Between two arms of a small aircraft, the side of its hub is open. This part closes it and houses a warning buzzer. Measure from the hub's centre, along the line midway between the arms, and upwards from the lower plate.

- The hub plates lie 34 mm apart. Their edge has a radius of 127 mm and runs out into a lug at each arm, 56 mm wide at 115 mm and 44 mm at 152.5 mm.
- Arm blocks, 32 mm wide, stand at 30° to either side and reach out to 152.8 mm.
- A post stands 111 mm out. Its foot and screws reach out to 122 mm and are 15 mm high. Above 30.2 mm it narrows to a 6.6 mm neck.
- The buzzer is 12 mm across and 9 mm long, wired from inside, and must be heard outside.
- The part is dropped in before the upper plate closes, and carries no load.
- Outdoor use in dry weather; 120 a year.

With no load and only 120 a year, a mould wouldn't pay. I print the panel in PA12 powder, which also allows a hollow hood without supports.

A 1.6 mm wall follows the plates' edge, 1.5 mm inside it, from one arm block to the other. Short returns at its ends lie 0.4 mm from the blocks and close the corners. The wall is 33.6 mm high, so the plates clamp each other's spacers and not the panel.

An eye at the top, 3 mm thick with a 7.15 mm hole, drops over the post's neck. It keeps the panel in place without a screw of its own.

Behind the wall the post's foot is in the way, so a 27 x 18 mm hood stands out to 138 mm. It is open towards the hub for buzzer and wires. A 3 mm hole in its face lets the sound out.

CAD program (OpenSCAD, mm):

```openscad
// Buzzer panel. The rear left panel, with a hood for the buzzer.

$fn = 360;

ARM_ANGLES = [0:60:300];
HUB_R = 127;
HUB_GAP = 34;
LUG_R = 152.5;
LUG_TIP_W = 44;
LUG_ROOT_R = 115;
LUG_ROOT_W = 56;
LUG_BLEND = 14;
LUG_CORNER = 4;
SPACER_R = 111;
SPACER_AF = 5.5;
PANEL_INSET = 1.5;
PANEL_T = 1.6;
PANEL_PLAY = 0.4;
PANEL_END_R = 149;
PANEL_EYE_D = 11;
PANEL_EYE_T = 3;
HOOD = [15, 27, 18];
HOOD_ANGLE = -5;
HOOD_R = 138;
BLOCK_W = 32;
SIDES = [1, -1];
eps = 0.01;

// A point r out and y to the left on the ray at that angle.
function polar(r, angle, y = 0) =
    [r * cos(angle) - y * sin(angle), r * sin(angle) + y * cos(angle)];

// A rectangle between limits.
module span(x0, x1, y0, y1) {
    translate([x0, y0]) square([x1 - x0, y1 - y0]);
}

module rounded_rectangle(w, h, r) {
    offset(r = r) square([w - 2 * r, h - 2 * r], center = true);
}

module hub_outline() {
    offset(r = LUG_CORNER) offset(delta = -LUG_CORNER)
        offset(r = -LUG_BLEND) offset(delta = LUG_BLEND)
            union() {
                circle(HUB_R);
                for (angle = ARM_ANGLES)
                    rotate(angle)
                        polygon([
                            [LUG_ROOT_R, -LUG_ROOT_W / 2],
                            [LUG_R, -LUG_TIP_W / 2],
                            [LUG_R, LUG_TIP_W / 2],
                            [LUG_ROOT_R, LUG_ROOT_W / 2]
                        ]);
            }
}

PANEL_H = HUB_GAP - PANEL_PLAY;

// Follows the plates' rim from one hinge block to the next, and hangs on a spacer or leg post by an eye.
module hub_panel() {
    flank = BLOCK_W / 2 + PANEL_PLAY;

    linear_extrude(PANEL_H) {
        intersection() {
            difference() {
                offset(r = -PANEL_INSET) rotate(30) hub_outline();
                offset(r = -PANEL_INSET - PANEL_T) rotate(30) hub_outline();
            }
            polygon([
                [flank / sin(30), 0],
                polar(PANEL_END_R, -30, flank),
                polar(PANEL_END_R, -30, LUG_TIP_W),
                polar(PANEL_END_R, 30, -LUG_TIP_W),
                polar(PANEL_END_R, 30, -flank)
            ]);
        }
        for (side = SIDES)  // returns that lie against the hinge blocks
            translate(polar(PANEL_END_R - PANEL_T / 2, side * 30, -side * (flank + 2.1)))
                rotate(side * 30)
                    square([PANEL_T, 4.2], center = true);
    }

    translate([0, 0, PANEL_H - PANEL_EYE_T])
        linear_extrude(PANEL_EYE_T)
            difference() {
                union() {
                    translate([SPACER_R, 0]) circle(PANEL_EYE_D / 2);
                    span(SPACER_R, HUB_R - PANEL_INSET - PANEL_T / 2, -PANEL_EYE_D / 2, PANEL_EYE_D / 2);
                }
                translate([SPACER_R, 0]) circle(SPACER_AF / sqrt(3) + PANEL_PLAY);
            }
}

// Puts children on the hood's face, with z pointing outwards.
module on_face() {
    rotate([0, 0, HOOD_ANGLE])
        translate([HOOD_R, 0, PANEL_H / 2])
            rotate([90, 0, 90])
                children();
}

difference() {
    union() {
        hub_panel();
        on_face()
            translate([0, 0, -HOOD[0]])
                linear_extrude(HOOD[0])
                    rounded_rectangle(HOOD[1], HOOD[2], 3);
    }
    on_face() {
        translate([0, 0, -PANEL_T - HOOD[0]])
            linear_extrude(HOOD[0])
                rounded_rectangle(HOOD[1] - 2 * PANEL_T, HOOD[2] - 2 * PANEL_T, 1.5);
        translate([0, 0, -PANEL_T - eps])
            cylinder(r = 1.5, h = PANEL_T + 2 * eps);
    }
}
```
